Where a robot's neck leaves its torso, two screw heads show. A grey collar should hide them and still come off without tools once the head is off.

- Neck: an upright round tube, 50 mm across.
- Screws: two M6 cap screws, 37 mm to either side of the neck's axis. Heads 10 mm across, their tops 7.6 mm above the torso's crown.
- The crown falls away on all sides; the collar must not rest on it, since the torso's paint would wear.
- Nothing may stand higher than 41 mm above the crown, where the next trim ring begins.
- It carries no load, but must not turn or rattle noticeably.
- Painted. 150 a year.

With no load and 150 a year, a printed ABS shell is enough, and it sands and paints well. Printed with its roof on the bed, it needs no support.

The screw heads can do the fixing. Two sockets inside, 11.2 mm in bore and 5.5 mm deep, sit on the heads. They carry the collar clear of the crown and keep it from turning, and it simply lifts off. Its weight lies about 8 mm ahead of the screws, beyond the edge of their heads, so it leans forward until its sleeve bears on the neck. The play there allows 1.5 degrees at most, which still leaves about 2 mm of air over the crown.

The roof is 1.6 mm thick; the side wall grows from about 1.5 mm at the foot to as much as 2.1 mm under the roof. The outline tapers from 128 x 126 mm at the foot to 112 x 96 mm at the top, 37 mm higher, and leans 4 degrees forward. The neck's hole and the sockets stay upright within that lean, so that the collar drops straight on. The hole is 50.5 mm, with a short sleeve round it.

CAD program (build123d, mm):

```python
"""Collar. Its two sockets sit on the heads of the crown screws, which carry it and keep it from turning.

The origin is the middle of the collar's foot, 8 mm ahead of the neck's axis and 3 mm below the crown; x points forward, and z leans 4 degrees forward with the collar.
The heights among the constants, such as CROWN_Z, count from the floor under the robot.
"""

from build123d import *

WAIST_Z = 890
WAIST_GAP = 3
TORSO_Z = WAIST_Z + WAIST_GAP
TORSO_ROWS = [
    (TORSO_Z, -107, 55, 101, 2.5, 2.4), (896, -111, 60, 105, 2.5, 2.4), (904, -114, 63, 109, 2.5, 2.4),
    (930, -113, 64, 110, 2.5, 2.4), (958, -111, 63, 109, 2.5, 2.4), (968, -108, 63, 106, 2.6, 2.4),
    (976, -104, 66, 104, 2.7, 2.4), (1000, -102, 84, 110, 3.3, 2.4), (1035, -102, 108, 125, 4.6, 2.4),
    (1070, -101, 125, 139, 5, 2.4), (1105, -101, 131, 147, 5, 2.4), (1150, -101, 116, 151, 5, 2.4),
    (1192, -101, 82, 152, 5, 2.5), (1220, -100, 55, 151, 4.4, 2.7), (1236, -94, 41, 146, 3.4, 2.8),
    (1246, -89, 36, 125, 2.7, 2.6), (1253, -85, 33, 88, 2.3, 2.3), (1257, -81, 30, 66, 2.1, 2.1),
    (1261, -76, 24, 56, 2, 2), (1264, -70, 17, 49, 2, 2), (1265, -65, 12, 45, 2, 2)]
COLUMN_X = -30
NECK_D = 50
CROWN_Y, CROWN_Z = 37, TORSO_ROWS[-1][0]
NECK_PLAY = .5
CROWN_WASHER, CROWN_HEAD, COLLAR_SOCKET = (12, 6.4, 1.6), 6, (15, 11.2, 5.5)  # socket: outside, bore, depth
COLLAR_AT, COLLAR_LEAN, COLLAR_H, COLLAR_FOOT, COLLAR_TOP = (-22, 0, 1262), 4, 37, (64, 63), (56, 48)


def both(value):
    return -value, value


BASE = (Align.CENTER, Align.CENTER, Align.MIN)
CROWN_SCREWS = [(COLUMN_X, y) for y in both(CROWN_Y)]
COLLAR_FRAME = Location(COLLAR_AT, (0, COLLAR_LEAN, 0))

upright, (socket_d, socket_bore, socket_depth) = COLLAR_FRAME.inverse(), COLLAR_SOCKET
with BuildPart() as collar:
    for wall, mode in ((0, Mode.ADD), (1.6, Mode.SUBTRACT)):
        for z, x, (a, b) in ((0, 0, COLLAR_FOOT), (COLLAR_H - wall, 1, COLLAR_TOP)):
            with BuildSketch(Plane.XY.offset(z)), Locations((x, 0)):
                Ellipse(a - wall, b - wall)
        loft(mode=mode)
    with Locations(upright * Pos(COLUMN_X, 0, COLLAR_AT[2] + 20)):
        Cylinder(NECK_D / 2 + 1.9, 30, align=BASE)
        Cylinder((NECK_D + NECK_PLAY) / 2, 30, align=BASE, mode=Mode.SUBTRACT)
    with Locations([upright * Pos(x, y, CROWN_Z + CROWN_WASHER[2] + CROWN_HEAD - socket_depth) for x, y in CROWN_SCREWS]):
        Cylinder(socket_d / 2, COLLAR_H, align=BASE)
        Cylinder(socket_bore / 2, socket_depth, align=BASE, mode=Mode.SUBTRACT)
    split(bisect_by=Plane.XY.offset(COLLAR_H), keep=Keep.BOTTOM)

result = collar.part
```
